Rear wall of an incubator cabinet. Positions are x/z in mm, from the centre line (right positive, seen from the front) and up from the base plate's underside.
- Side panels' rear flanges: flat from x ±355 to ±373, top at z 1815. The lid's fold hangs outside to 1800.5.
- Steel sleeves, 18 mm outside, 15 inside, end on its inner face at 85/1145, 0/877, -215/1310, -175/1310, 205/895, 205/985, 60/220, 0/1243, -170/1060, -170/1100.
- M4 points: 104 mm square round 0/1243; 35 mm above and below the first four sleeves; ±254 at 780, 1200, 1620; -60/194, 180/194. M5: 205/1260.
- Grommet holes: 30 mm at -130/1515, -215/1515; 35 mm at 205/1630; 4 mm at 205/1560.
- Mains inlet: 27.5 x 32 mm at 315/1560.
- Foam is shot through it into z 3 to 1488, cabinet face down.
- Above, warm air leaves; fingers stay out.
- 200 yearly.

Nearly everything that enters the chamber passes this wall, so it is a flat sheet with many holes, punched on the turret from 1 mm stainless 304. Foam bonds to it and stiffens it. At 746 mm wide it covers the flat of the side panels' flanges, 18 mm on each side, for welding.

The ten passages are 15 mm, the sleeves' bore. Each sleeve's end butts on the sheet and can be welded from outside.

Foam covers the inner side of all but the two highest M4 points, so no nut could be held there. The M4 and M5 points are therefore plain holes of 4 and 5 mm for clinch studs.

Two 30 mm holes at ±280/620 take the foam's nozzle. With the cabinet face down, air gathers under this panel, so four 3 mm vents sit near the corners of the foamed space.

Above the foam, 135 slots of 5 x 20 mm give 13,500 mm² for the warm air and keep fingers out. They end at z 1780, below the lid's fold.

The model, in FreeCAD:

```python
"""Back panel. The heights below count from the floor; the panel's foot, z = 0, lies BASE_Z above it."""

import FreeCAD as App
import Part
from FreeCAD import Vector

T = 1  # sheet thickness, here and in the side panels, whose bends have an outside radius of 2 T
WIDTH = 750
BASE_Z = 140
TOP_Z = 1955
DECK_Z = 1630
VENT = (5, 20)
VENT_PITCH = (14.7, 30)
FAN_Z = 1383
COIL_Z = 1080
COIL_PITCH = 30
FIN = (120, 70)
LINE_X = 205
CLIP_Z = 1400
CLIP_THREAD = 5
SUCTION_Z = DECK_Z + 140
LIQUID_Z = DECK_Z + 70
BASIN = (300, 90, 80)
BASIN_Z = 240
TROUGH_SCREWS = [(-120, 14), (120, 14)]
DRAIN_R = 30
DRAIN_Z = 360
DRAIN_X = 2 * DRAIN_R
HEATER_X, HEATER_Z, HEATER_LEGS = -170, 1220, 40
SLEEVE_BORE = 15
STATS = [(85, HEATER_Z + 65), (0, COIL_Z - FIN[0] / 2 - 3)]  # the cut-out over the heater, the frost thermostat against the fins
PROBES = [(-215, 1450), (-175, 1450)]
STEM_STUDS = 70
COVER_W = 480
COVER_Z = 1340
BACK_VENT_Z, BACK_VENT_COUNT = 1880, (45, 3)
LOADS_X, SIGNALS_X = -130, -215
WIRE_Z, GROMMET_D, INLET, MOTOR_HOLES = 1655, 30, (315, 1700), 104
GROMMETS = [(x, WIRE_Z, GROMMET_D) for x in (LOADS_X, SIGNALS_X)]
SUCTION_HOLE, LIQUID_HOLE = 35, 4
POUR_D, POUR_HOLES, FOAM_VENTS = 30, [(-280, 760), (280, 760)], [(x, z, 3) for x in (-335, 335) for z in (165, 1605)]
COVER_STUDS = [(s * (COVER_W / 2 + 14), COVER_Z + z) for s in (-1, 1) for z in (-420, 0, 420)]
BASIN_STUDS = [(DRAIN_X + x, BASIN_Z + BASIN[2] + z) for x, z in TROUGH_SCREWS]
GEAR_STUDS = [(s * MOTOR_HOLES / 2, FAN_Z + u * MOTOR_HOLES / 2) for s in (-1, 1) for u in (-1, 1)]
GEAR_STUDS += [(x, z + u * STEM_STUDS / 2) for x, z in STATS + PROBES for u in (-1, 1)]
FEED_Z, RETURN_Z = COIL_Z + 1.5 * COIL_PITCH, COIL_Z - 1.5 * COIL_PITCH
PASSAGES = STATS + PROBES + [(LINE_X, RETURN_Z), (LINE_X, FEED_Z), (DRAIN_X, DRAIN_Z), (0, FAN_Z)]
PASSAGES += [(HEATER_X, HEATER_Z + u * HEATER_LEGS / 2) for u in (-1, 1)]
INLET_CUT = (27.5, 32)


def circles(holes, d=None):
    """Round holes from (x, z, diameter), or from (x, z) and one diameter."""
    return [
        Part.makeCylinder((d or hole[2]) / 2, 3 * T, Vector(hole[0], T, hole[1] - BASE_Z), Vector(0, -1, 0))
        for hole in holes
    ]


def rectangle(x, z, size):
    """A rectangular hole centred on (x, z)."""
    return Part.makeBox(size[0], 3 * T, size[1], Vector(x - size[0] / 2, -2 * T, z - BASE_Z - size[1] / 2))


def slots(centres, size, pitch, count):
    return [
        rectangle(x + (i - (count[0] - 1) / 2) * pitch[0], z + (j - (count[1] - 1) / 2) * pitch[1], size)
        for x, z in centres
        for i in range(count[0])
        for j in range(count[1])
    ]


width = WIDTH - 4 * T
panel = Part.makeBox(width, T, TOP_Z - BASE_Z - 2 * T, Vector(-width / 2, -T, 0))

holes = circles(PASSAGES, SLEEVE_BORE)
holes += circles(POUR_HOLES, POUR_D)
holes += circles(GROMMETS + FOAM_VENTS)
holes += circles([(LINE_X, SUCTION_Z, SUCTION_HOLE), (LINE_X, LIQUID_Z, LIQUID_HOLE), (LINE_X, CLIP_Z, CLIP_THREAD)])
holes += circles(GEAR_STUDS + COVER_STUDS + BASIN_STUDS, 4)
holes += slots([(0, BACK_VENT_Z)], VENT, VENT_PITCH, BACK_VENT_COUNT)
holes.append(rectangle(INLET[0], INLET[1], INLET_CUT))

result = panel.cut(holes)
Part.show(result)
```
